- Keeps three moving cables off the cut edge of a slot in sheet metal.
- Datum: x forward from the rear face of the bracket's base, y outward from the centre line, z = 0 in the slot's middle.
- The sheet is 2.5 mm thick. The base fills x = 0 to 2.5, the arm y = 24.5 to 27; inside bend radius 2.5.
- The slot is 11 mm wide and runs round the bend, from y = 9 in the base to a round end at x = 13 in the arm.
- A plate is screwed on behind the base, x = −2 to 0. It has a notch 17 mm wide, open outward, with its floor at y = 18. On the last bracket of each robot the tail's plastic wall takes its place: the opening there is 18 mm wide, its floor is at y = 18 too, and a rubber grommet fills it from x = −1.4 back.
- Cables: two of 2.4 mm and one of 2 mm, side by side, 7 mm together. They flex as the joint turns ±80°. Behind the plate they are tied down with their middles at y = 22.9, and they cross the base outward of y = 19.
- Room inside: up to x = 4 at the base, and outward of y = 21 along the arm.
- It must stay put without tools or glue. 70 a year.

Cables that flex over a cut metal edge wear through, so the edge needs a smooth, insulating cover. The shape follows a bend in two planes, and printing it in ABS avoids a mould.

It is a horseshoe with a 1.2 mm wall inside the slot and 0.15 mm clearance to the metal. That leaves an opening 8.3 mm wide for 7 mm of cable. A flange of the same thickness laps 1.5 mm over the inner face and follows the bend. The mouth where the cables enter is rounded to 1 mm, nearly the full wall. The slot's inner part, from y = 9 to 18, stays bare, and so does the notch's floor: the cables pass outward of both.

The liner goes in from inside the bracket, so its flange stops it from moving outward. Its two feet reach 1.4 mm behind the base into the plate's notch and stand just above the notch's floor. Once the plate is screwed on, they can't move back inward. It is printed on its outer rim, so that the rounded mouth lies on top, free of supports. Only the flange's lap along the arm needs them, as it overhangs the wall by 1.65 mm.

The model, in OpenSCAD:

```openscad
/*
Slot liner. A horseshoe that keeps the cables off the slot's cut edge. It goes in from inside the bracket, and is shut in when its feet stand in the notch of the plate behind the base.

The brief's x = 0 lies at x = FACE_X here; y and z are the same.
*/

$fn = 96;
eps = 0.01;

PITCH = 90;
FACE_X = 56;  // rear face of the bracket's base
PLAY = 0.3;
ARM_T = 2.5;
ARM_GAP = 49;
ARM_ROOT = 33;
SLOT_W = 11;
SLOT_ARM = 63.5;
CRADLE_W = 42;
NOTCH_D = 3;
// lines the slot that the cables pass: wall, lap on the inner face, its mouth, its feet
LINER_T = 1.2;
LINER_LAP = 1.5;
LINER_R = 1;
LINER_REAR = 54.6;
ARM_IN = ARM_GAP / 2;
ARM_OUT = ARM_GAP / 2 + ARM_T;
NOTCH_FLOOR = CRADLE_W / 2 - NOTCH_D;

foot = NOTCH_FLOOR + PLAY / 2;
fit = PLAY / 2;

// Centre of the bend between base and arm, and its radius inside the liner
bend_x = FACE_X + ARM_T + fit + ARM_T;
bend_y = ARM_IN - fit - ARM_T;
bend_r = ARM_T - LINER_T;

// Half the section of the rounded mouth: [distance from the slot's middle, depth]
mouth_w = SLOT_W / 2 - fit - LINER_T;
mouth = concat(
    [[0, -eps], [mouth_w + LINER_R, -eps]],
    [for (i = [0:24]) let (a = i * 90 / 24)
        [mouth_w + LINER_R * (1 - sin(a)), LINER_R * (1 - cos(a))]],
    [[0, LINER_R]]
);

// The cable slot of an arm, seen from the side and open to the rear.
module slot_outline(inset, rear = LINER_REAR) {
    translate([SLOT_ARM, 0])
        circle(SLOT_W / 2 - inset);
    translate([rear, -SLOT_W / 2 + inset])
        square([SLOT_ARM - rear, SLOT_W - 2 * inset]);
}

// The slot's outline as a solid from y = from to y = to
module slot(inset, from, to, rear = LINER_REAR) {
    translate([0, to, 0])
        rotate([90, 0, 0])
            linear_extrude(to - from)
                slot_outline(inset, rear);
}

// The space inside base, bend and arm, with the bend's radius r
module corner(r, low) {
    linear_extrude(ARM_ROOT, center = true)
        hull() {
            translate([bend_x, bend_y])
                circle(r);
            translate([bend_x - r, low])
                square([PITCH - FACE_X, bend_y - low]);
            translate([bend_x, low])
                square([PITCH - FACE_X - r, bend_y + r - low]);
        }
}

module mouth_section() {
    translate([bend_r, 0])
        rotate(-90) {
            polygon(mouth);
            mirror([1, 0]) polygon(mouth);
        }
}

// Rounds the slot's edge along base, bend and arm, and around its end
module mouth_cutter() {
    translate([bend_x, foot - eps, 0])
        rotate([90, 0, 180])
            linear_extrude(bend_y - foot + 2 * eps)
                mouth_section();
    translate([bend_x, bend_y, 0])
        rotate([0, 0, 90])
            rotate_extrude(angle = 90)
                mouth_section();
    translate([bend_x - eps, bend_y, 0])
        rotate([90, 0, 90])
            linear_extrude(SLOT_ARM - bend_x + 2 * eps)
                mouth_section();
    translate([SLOT_ARM, bend_y + bend_r, 0])
        rotate([-90, 0, 0])
            rotate([0, 0, -90])
                rotate_extrude(angle = 180)
                    polygon(mouth);
}

difference() {
    union() {
        // A flange on the inner face of base, bend and arm
        intersection() {
            corner(ARM_T, foot);
            slot(-LINER_LAP, 0, ARM_OUT);
        }
        // The wall in the slot
        slot(fit, foot, ARM_OUT);
    }
    corner(bend_r, 0);
    slot(fit + LINER_T, 0, ARM_OUT + eps, LINER_REAR - eps);
    mouth_cutter();
}
```
